- Yearly need: 100,000, one for each toy robot.
- Job: rear half of the right forearm, which ends in a cluster of dummy gun barrels. The child turns the forearm on the elbow.
- Datum: the elbow's middle, distances down the arm. The halves meet on the arm's middle plane.
- Elbow end: journal 11.7 mm across from 8.5 mm on, with a rubber friction ring about 12.6 mm over its outside when fitted. A 15.3 mm flange starts at 12.7 mm.
- Gun end: the barrels have an eight-sided base, 14.6 mm across flats, and a flange 16.8 mm across. The flange lies 1.8 to 3.0 mm inside the forearm's end. They must neither turn nor be pushed in.
- Front half: bosses at 19.5 and 34 mm, each with a 5.0 mm spigot 1 mm high, for 2.6 × 8 mm screws driven from this side.
- Load: 67 N pull or push on the barrels, shared by the halves.

Turning at one end and fixed at the other, this shell needs a round bearing and a keyed seat, both split on the middle plane. It is injection moulded in ABS with a 1.25 mm skin.

The top wall is 3.7 mm thick with a 12 mm bore. It covers the friction ring, and the elbow's flange is caught behind it.

At the far end an eight-sided opening of 14.8 mm keys the barrels. The end wall holds their flange against a pull. Against a push, a 1.1 mm rib crosses the shell 0.25 mm behind the flange; without it the barrels could slide up into the hollow arm.

The screws enter from this side. Each has a 5.4 mm well with its seat 2.6 mm from the joint, so an 8 mm screw reaches 5.4 mm past the joint into the front half.

The body is about 35 mm across and runs on in a stepped cuff to 61.3 mm. A raised block and two ribs give it relief, and all of them are drafted toward the back.

CAD program (FreeCAD, mm):

```python
"""Gun forearm back."""

import math
import FreeCAD as App
import Part
from FreeCAD import Vector


def slope(angle):
    return math.tan(math.radians(angle))


def toward(start, length, angle):
    """The point at that length from start, angle degrees from the second axis toward the first."""
    return (start[0] + length * math.sin(math.radians(angle)), start[1] + length * math.cos(math.radians(angle)))


def both_sides(half):
    """A closed outline from its right half; corners are (u, v) or (u, v, radius)."""
    return [*half, *((-u, *rest) for u, *rest in reversed(half) if u)]


def box(u0, u1, v0, v1, r=0):
    return [(u0, v0, r), (u1, v0, r), (u1, v1, r), (u0, v1, r)]


def polygon(across_flats, sides=8):
    """A regular polygon with its corners on the axes, so that every flat has draft."""
    return [toward((0, 0), across_flats / 2 / math.cos(math.pi / sides), 360 * k / sides) for k in range(sides)]


WALL, RIB = 1.25, 1.1
RIB_DRAFT = 0.6
FIT = 0.1
LEAD_IN = 0.3
CLEAR_D = 2.8
WELL_D, WELL_WALL, SEAT_H = 5.4, 1.1, 2.6
SPIGOT_D, SPIGOT_H = 5.0, 1.0
ACROSS = App.Rotation(Vector(1, 0, 0), 90)  # parting of torso, head and arms: (x, z), heights toward the back
FOREARM_TOP = 8.5
SWIVEL_D = 12
SWIVEL_L = 3.7
GUN_ARM = [(FOREARM_TOP - 0.1, 0), (FOREARM_TOP + 0.7, 13.2, 3), (21, 17.6, 24), (36.5, 17.4, 20), (44.5, 12.2), (49, 0)]
GUN_CUFF = [(39, 0), (43.2, 14.4, 1), (52, 13.8, 1), (52.4, 12.5), (56.5, 12.3, 6), (60.6, 10.2, 1.5), (61.3, 0)]
GUN_END = GUN_CUFF[-1][0]
ARMOUR_H = 0.9
GUN_ARMOUR = both_sides([(2.5, -12.5), (2.5, -20.5), (9, -27), (10, -42)])
GUN_BLOCK, GUN_BLOCK_H = box(-5, 2, -38, -25, 1), 2.2
GUN_RIBS, ARM_RIB_H = [box(-7.6, -6.2, -36, -27), box(3.2, 4.6, -36, -27)], 1.5
ELBOW_PAD, ELBOW_PAD_W = [(12, -11.8), (24, -11.8), (24, -17), (12, -17)], 10  # above each knob
KNOB, KNOB_Z = [(-9, 0), (-9, 7.8), (-3.4, 7.4, 0.8), (-2.9, 6.4), (0.9, 0, 8)], -25
GUN_KNOB_X, GUN_PAD = 22, [(16, -33), (19, -33.5, 1), (18.2, -39, 6), (15, -44.5, 1), (12.5, -43.5)]
FOREARM_SCREWS = [(0, -19.5), (0, -34)]
GUN_AF = 14.6


def outline(corners, grow=0.0):
    """A face from corners (u, v) or (u, v, radius), grown outward. A radius that has no room shrinks to fit."""
    given, count = [Vector(c[0], c[1], 0) for c in corners], len(corners)
    hand = math.copysign(1, sum(a.cross(b).z for a, b in zip(given, given[1:] + given[:1])))
    ways = [((p - given[k - 1]).normalize(), (given[(k + 1) % count] - p).normalize()) for k, p in enumerate(given)]
    points = [p + Vector(a.y + b.y, -a.x - b.x, 0) * (hand * grow / (1 + a.dot(b))) for p, (a, b) in zip(given, ways)]
    halves = [math.acos(min(a.dot(b), 1)) / 2 for a, b in ways]
    radii = [max(c[2] + grow * math.copysign(1, hand * a.cross(b).z), 0.2) if len(c) > 2 and c[2] else 0 for c, (a, b) in zip(corners, ways)]
    wants = [r * math.tan(half) for r, half in zip(radii, halves)]
    shares = [0.94 * (points[k] - points[k - 1]).Length / (wants[k] + wants[k - 1] + 1e-9) for k in range(count)]
    stops, edges = [], []
    for k, (p, (a, b), half) in enumerate(zip(points, ways, halves)):
        leg = wants[k] * min(1, shares[k], shares[(k + 1) % count])
        stops.append((p - a * leg, p + b * leg, p + (b - a).normalize() * (leg * math.tan(half / 2)) if leg else None))
    for (start, end, middle), (following, _, _) in zip(stops, stops[1:] + stops[:1]):
        if middle is not None:
            edges.append(Part.Arc(start, middle, end).toShape())
        edges.append(Part.LineSegment(end, following).toShape())
    face = Part.Face(Part.Wire(edges))
    if face.normalAt(0, 0).z < 0:
        face.reverse()
    return face


def prism(corners, h0, h1, draft=0.0):
    """The outline raised from height h0 to h1 over the parting; it widens by the draft on the way (narrows, if negative)."""
    wires = []
    for h in (h0, h1):
        face = outline(corners, slope(draft) * abs(h - h0))
        face.Placement = App.Placement(Vector(0, h, 0), ACROSS)
        wires.append(face.OuterWire)
    return Part.makeLoft(wires, True, True)


def post(at, d, h0, h1, draft=0.0):
    """A round post or hole at (u, v), d across at height h0, widening by the draft toward h1."""
    base, way = Vector(at[0], h0, at[1]), Vector(0, 1, 0)
    if not draft:
        return Part.makeCylinder(d / 2, h1 - h0, base, way)
    return Part.makeCone(d / 2, d / 2 + slope(draft) * (h1 - h0), h1 - h0, base, way)


def rib(corners, start=-1.2, reach=36):
    """A rib or block that stands on a shell's inside and rises to the height start."""
    return prism(corners, start, reach, RIB_DRAFT)


def turned(profile, origin, way, inset=0.0):
    """The profile (along, radius) or (along, radius, corner radius), from axis to axis, revolved; its seam is at the front."""
    whole = [*profile, *((a, -r, *corner) for a, r, *corner in reversed(profile[1:-1]))]
    face = outline(whole, -inset).common(outline(box(-300, 300, 0, 300))).Faces[0]
    solid = face.revolve(Vector(0, 0, 0), Vector(1, 0, 0), 360)
    seam = Vector(0, -1, 0)
    turn = App.Rotation(way, seam, way.cross(seam), "XYZ")
    return solid.transformed(App.Placement(origin, turn).toMatrix())


def beyond(height=0):
    """All that lies in front of that height."""
    return Part.makeBox(800, 400, 800, Vector(-400, height - 400, -400))


def lead_in(at, d, height, size=LEAD_IN):
    """The chamfer at the mouth of a bore that starts at that height."""
    return post(at, d + 2 * (size + 0.1), height - 0.1, height + size + 0.1, -45)


def well_walls(places):
    return [post(p, WELL_D + 2 * WELL_WALL, -3, 36, RIB_DRAFT) for p in places]


def wells(places):
    """For each screw: the well for its head, the clearance hole and the socket for the other half's spigot."""
    steps = [(WELL_D, SEAT_H, 40, RIB_DRAFT), (CLEAR_D, -1, SEAT_H + 1, 0), (SPIGOT_D + 2 * FIT, -1, SPIGOT_H, 0)]
    return [post(p, d, h0, h1, draft) for p in places for d, h0, h1, draft in steps] + [lead_in(p, SPIGOT_D + 2 * FIT, 0) for p in places]


def forearm_form(inset):
    origin, down = Vector(0, 0, 0), Vector(0, 0, -1)

    def skin(depth):
        return turned(GUN_ARM, origin, down, depth)

    form = skin(inset).fuse(turned(GUN_CUFF, origin, down, inset))
    form = form.fuse(turned(KNOB, Vector(GUN_KNOB_X, 0, KNOB_Z), Vector(1, 0, 0), inset))
    if inset:  # the top is thick, for the swivel
        form = form.fuse(turned([(37, 0), (37, 13.6), (46.8, 11.2), (47.4, 0)], origin, down))
        form = form.cut(turned([(0, 0), (0, 25), (FOREARM_TOP + SWIVEL_L + 1.2, 25), (FOREARM_TOP + SWIVEL_L - 0.1, 0)], origin, down, WALL - inset))
    else:
        details = [skin(-ARMOUR_H).common(prism(GUN_ARMOUR, -1, 25, -RIB_DRAFT))]
        details += [skin(-ARM_RIB_H).common(prism(corners, 10, 25, -RIB_DRAFT)) for corners in GUN_RIBS]
        details.append(skin(-ARMOUR_H).common(prism(ELBOW_PAD, -1, ELBOW_PAD_W / 2, -3)))
        details.append(skin(-GUN_BLOCK_H).common(prism(GUN_BLOCK, 10, 25, -2)))
        details.append(prism(GUN_PAD, -1, 4.5, -8))
        for detail in details:
            form = form.fuse(detail)
        form = form.cut(beyond())
    return form.removeSplitter()


def forearm_openings():
    swivel = Part.makeCylinder(SWIVEL_D / 2, SWIVEL_L + 4, Vector(0, 0, -FOREARM_TOP - SWIVEL_L - 2))
    barrels = outline(polygon(GUN_AF + 2 * FIT))
    barrels.translate(Vector(0, 0, -GUN_END - 2))
    return [swivel, barrels.extrude(Vector(0, 0, WALL + 1.9 + 2))]


room = forearm_form(WALL).cut(beyond(-1))
for wall in well_walls(FOREARM_SCREWS):
    room = room.cut(wall)
# a rib behind the barrels' flange
z = WALL + 2 - GUN_END
room = room.cut(rib(box(-14, 14, z, z + RIB), reach=15))

shell = forearm_form(0).cut(room)
for opening in forearm_openings():
    shell = shell.cut(opening)
for well in wells(FOREARM_SCREWS):
    shell = shell.cut(well)

result = shell.removeSplitter()
Part.show(result)
```
